The head of a glazing robot swings by hand about a kingpin and is locked at set angles by a spring-loaded pin. The part wanted is the fixed member that this pin drops into. 120 a year.

Datum: the kingpin's axis, x forward.

- Locked positions: straight ahead, 45° and 90° to each side.
- The locking pin is hardened, 16 mm in diameter, 41 mm from the axis, and enters from above. It reaches 14 mm below its carrier, which swings 2 mm above this part.
- The part sits on a steel block, 50 mm long and 40 mm wide, centred on the axis. Both share a bore for a bush of 23 mm outside diameter.
- The swinging head leaves a 55 mm radius free in front and at the sides. Behind, 35 mm is free.
- Worst load on the pin: 24 kN, tangential.
- Outdoors, often without grease.

The pin reaches 14 mm below its carrier, and 2 mm of that is gap, so a 12 mm plate uses its whole length. The pin then bears 24,000 N on 16 × 12 mm, or 125 MPa, which S355 takes.

Five holes lie on the 41 mm radius at 45° steps. They are 16.5 mm, so the pin drops in even when dirty. The price is about a third of a degree of play each way. Neighbouring holes leave 15 mm of plate between them, and the load pushes along that direction. The outermost holes have 16 mm behind them to the rear edge. Only 3.75 mm remains outside the holes, but the load does not push that way.

The front is rounded to a 53 mm radius, 2 mm inside the head's sweep, and the rear is cut straight at 25 mm, level with the block. The outline is laser-cut. After welding, the 23 mm bore is reamed together with the block, and the index holes are drilled from that bore, so weld distortion does not shift the angles.

CAD program (build123d, mm):

```python
"""Swing sector."""

import math
from build123d import *

NOSE_SLEEVE = (36, 23, 76)
KNUCKLE_L = 50
SWING_RANGE = 90
SECTOR_T = 12
SECTOR_R = 53
SECTOR_HOLE_R = 41
SECTOR_STEP = 45
LIGHT_LOCK, HEAVY_LOCK = (8, 12, 1.5, 17), (16, 24, 2, 27)  # index plungers: pin, thread, pitch, across flats
(LOCK_PIN_D, LOCK_THREAD), (HEAVY_PIN_D, HEAVY_THREAD) = LIGHT_LOCK[:2], HEAVY_LOCK[:2]
CLEAR = {3: 3.4, 4: 4.5, 5: 5.5, 6: 6.6, 8: 9, 10: 11, 12: 12.5, 16: 16.5}


def sin(a):
    return math.sin(math.radians(a))


def cos(a):
    return math.cos(math.radians(a))


def polar(at, r, angle):
    return at[0] + r * cos(angle), at[1] + r * sin(angle)


def less(a, b):
    return a[0] - b[0], a[1] - b[1]


def rounded(points, origin=(0, 0)):
    """A face through corners (x, y) or (x, y, radius), measured from origin."""
    corners, runs = [Vector(*less(p, origin)) for p in points], []
    for i, p in enumerate(corners):
        radius = points[i][2] if len(points[i]) > 2 else 0
        a, b = (corners[i - 1] - p).normalized(), (corners[(i + 1) % len(corners)] - p).normalized()
        half = math.acos(max(-1, min(1, a.dot(b)))) / 2
        reach = radius / math.tan(half)
        runs.append((p + a * reach, p + (a + b).normalized() * (radius / math.sin(half) - radius), p + b * reach) if radius else (p,))
    edges = []
    for run, after in zip(runs, runs[1:] + runs[:1]):
        if len(run) > 1:
            edges.append(Edge.make_three_point_arc(*run))
        if (after[0] - run[-1]).length > 1e-6:
            edges.append(Edge.make_line(run[-1], after[0]))
    face = Face(Wire(edges))
    return face if face.normal_at().Z > 0 else -face


def holes(places, d):
    """Circles cut from the open sketch."""
    with Locations(*places):
        Circle(d / 2, mode=Mode.SUBTRACT)


rear = -KNUCKLE_L / 2
with BuildPart() as sector:
    with BuildSketch():
        add(rounded([(rear, -SECTOR_R, 15), (SECTOR_R, -SECTOR_R, SECTOR_R), (SECTOR_R, SECTOR_R, SECTOR_R), (rear, SECTOR_R, 15)]))
        holes([(0, 0)], NOSE_SLEEVE[1])
        holes([polar((0, 0), SECTOR_HOLE_R, a) for a in range(-SWING_RANGE, SWING_RANGE + 1, SECTOR_STEP)], CLEAR[HEAVY_PIN_D])
    extrude(amount=SECTOR_T)

result = sector.part
```
